The lift mast of a pallet stacker runs on rollers inside steel channels. The rollers stop it tipping forward, and these pads stop it rattling sideways.

- Each pad sits on the end of a roller's steel stub, which has a blind hole 12 mm wide and 12 mm deep.
- From the stub's end to the channel's web is 5.5 mm nominal. Rolled channels vary, so shim washers of 12 × 24 mm go under the pad, nominally 2 mm of them.
- Side play should be 0.2 mm after shimming.
- A full load at full height, leaning on a 3% cross slope, presses one pad with about 2.4 kN.
- It slides at 50 mm/s on bare or lightly greased steel.
- It must be replaceable without tools once the mast is apart.
- 2,400 are needed a year.

Sliding on a steel web with little grease suggests acetal, which runs quietly and wears before the rail does. The pad is a simple round button, turned from rod. A mould would save seconds on a part that takes little time anyway.

The head is 3.3 mm thick: 5.5 mm of room, less 2 mm of shims and 0.2 mm of play. Its flat face is 28 mm across inside a 1 mm chamfer, which lets it ride over marks on the rail. That gives 616 mm², so 2.4 kN presses with 4 MPa.

An 11 mm shank goes through the shims and 9 mm into the stub. At 11.9 mm it slides in and out of the 12 mm hole by hand, so the pad can be changed without tools. A press fit of 12.08 mm would miss that need: acetal squeezed by 0.08 mm grips with about 29 MPa, and over 8 mm of full-width shank, at a friction of 0.2, a new pad would take some 1.7 kN to pull out. A dab of grease holds pad and shims while the mast is lowered in. After that the web keeps it in place, so it needs no screw.

The model, in build123d:

```python
"""Side pad. Shims under it set 0.2 of side play; the rail's web keeps it in its stub."""

from build123d import *

RAIL_WALL = 16
OUTER_X = 345
INNER_X = 291
STUB_L = 32.5
PAD_SHIM = 2


def profile(*corners):
    """A face from its corners; a third number rounds that corner."""
    face = Face(Wire.make_polygon([c[:2] for c in corners]))
    for corner in corners:
        if len(corner) > 2 and corner[2]:
            face = face.fillet_2d(corner[2], [face.vertices().sort_by_distance((*corner[:2], 0))[0]])
    return face


def turned(*corners):
    """Revolves a half section, given as (diameter, z), about the z axis."""
    revolve(Plane.XZ * profile(*[(d / 2, z) for d, z in corners]), Axis.Z)


thickness = OUTER_X - RAIL_WALL - INNER_X - STUB_L - PAD_SHIM - 0.2
with BuildPart() as pad:
    # The shank slides into the stub's 12 mm hole by hand
    turned((0, -11), (11, -11), (11.9, -10), (11.9, 0), (30, 0), (30, thickness - 1), (28, thickness), (0, thickness))

result = pad.part
```
